A robot stand needs the curved rim of its head, 1,000 a year, closing the gap between two upright side plates that follow its shape and lie flush with its edges, 120 mm apart over their outer faces. Each side plate carries a robot foot of 210 mm diameter; taking the foot's centre as datum, the column below is a box 120 mm wide, its upright corners rounded to 10 mm, whose front face lies 20 mm and whose back face 170 mm behind that centre, and whose top is 170 mm beneath it. An arm pulls on its plate with up to 224 N m, and the head stands in a workshop where people brush past it and wipe it down.

The rim has to surround a 105 mm radius foot and come down flush on a column that stands well behind it. I use one strip of stainless steel 304, 120 mm wide and 3 mm thick, cut by laser and bent. It needs no paint where people wipe and rub it. The laser leaves its long edges square and sharp enough to cut a hand, so both outer edges are rounded to 1 mm before it is bent. That leaves 2 mm of each edge flat for the weld to the side plate.

The main bend has an outer radius of 112 mm about the foot's centre, which leaves 7 mm round the foot. Behind, a straight run and a 40 mm bend bring it down to the column's back face. In front, the strip curls under the foot and turns back through a reversed 30 mm bend into the front face. The straights are tangent to the bends, so there is no kink to show or to catch a sleeve.

The strip stays open at the bottom, where it meets the column's walls. It is flush there with the flat faces only: the head's four corners stand 3.7 mm proud of the column's rounded ones, and would be left as sharp tips. So when the head is welded to the column, weld is also laid under each corner and ground to a slope that runs out into the column's corner about 10 mm further down. The slopes are weld and no part of the strip, so the model leaves them out. The strip's developed length is about 760 mm. Welded to both side plates, it makes the head a closed box, so the plates don't carry the arm's 224 N m alone.

The model, in build123d:

```python
"""Head band, lying on its side. The origin is the foot's centre, on the outer face of one side plate;
x points to the front and y up (they are called y and z in the names below), and z runs across the strip's width."""

import math
from build123d import *

COLUMN_THICK = 120
COLUMN_FRONT = -20
COLUMN_BACK = -170
HEAD_R = 112
HEAD_DROP = 170  # down to the column's top; the ground weld under the head's four corners there isn't drawn
BAND = 3
HEAD_EDGE = 1  # rounding of both outer edges, which the laser leaves sharp
HEAD_TURNS = ((COLUMN_BACK + 40, -110, 40), (0, 0, HEAD_R), (COLUMN_FRONT + 30, -158, -30))  # place to the front, place upwards and radius, on the head's outer face, of the band's three bends; the reversed one has a minus


def head_path(inset=0):
    """The head's outline from the back of the column over the top to its front: the start, middle and end of each bend."""
    normals = [math.pi]
    for (y0, z0, r0), (y1, z1, r1) in zip(HEAD_TURNS, HEAD_TURNS[1:]):
        normals.append(math.atan2(z1 - z0, y1 - y0) + math.acos((r0 - r1) / math.hypot(y1 - y0, z1 - z0)))
    return [[(y + (r - inset) * math.cos(a), z + (r - inset) * math.sin(a)) for a in (first, (first + last) / 2, last)]
            for (y, z, r), first, last in zip(HEAD_TURNS, normals, normals[1:] + [0])]


def head_outline(inset=0):
    bends = head_path(inset)
    with BuildSketch() as outline:
        with BuildLine():
            Polyline(bends[-1][2], (COLUMN_FRONT - inset, -HEAD_DROP), (COLUMN_BACK + inset, -HEAD_DROP), bends[0][0])
            for bend in bends:
                ThreePointArc(*bend)
            for before, after in zip(bends, bends[1:]):
                Line(before[2], after[0])
        make_face()
    return outline.sketch


outer, inner = head_outline(), head_outline(BAND)
with BuildPart() as part:
    extrude(outer, COLUMN_THICK, dir=(0, 0, 1))
    levels = part.edges().group_by(Axis.Z)
    fillet([edge for edge in levels[0] + levels[-1] if edge.center().Y > 1 - HEAD_DROP], HEAD_EDGE)  # all but the open bottom
    extrude(inner, COLUMN_THICK, dir=(0, 0, 1), mode=Mode.SUBTRACT)

result = part.part
```
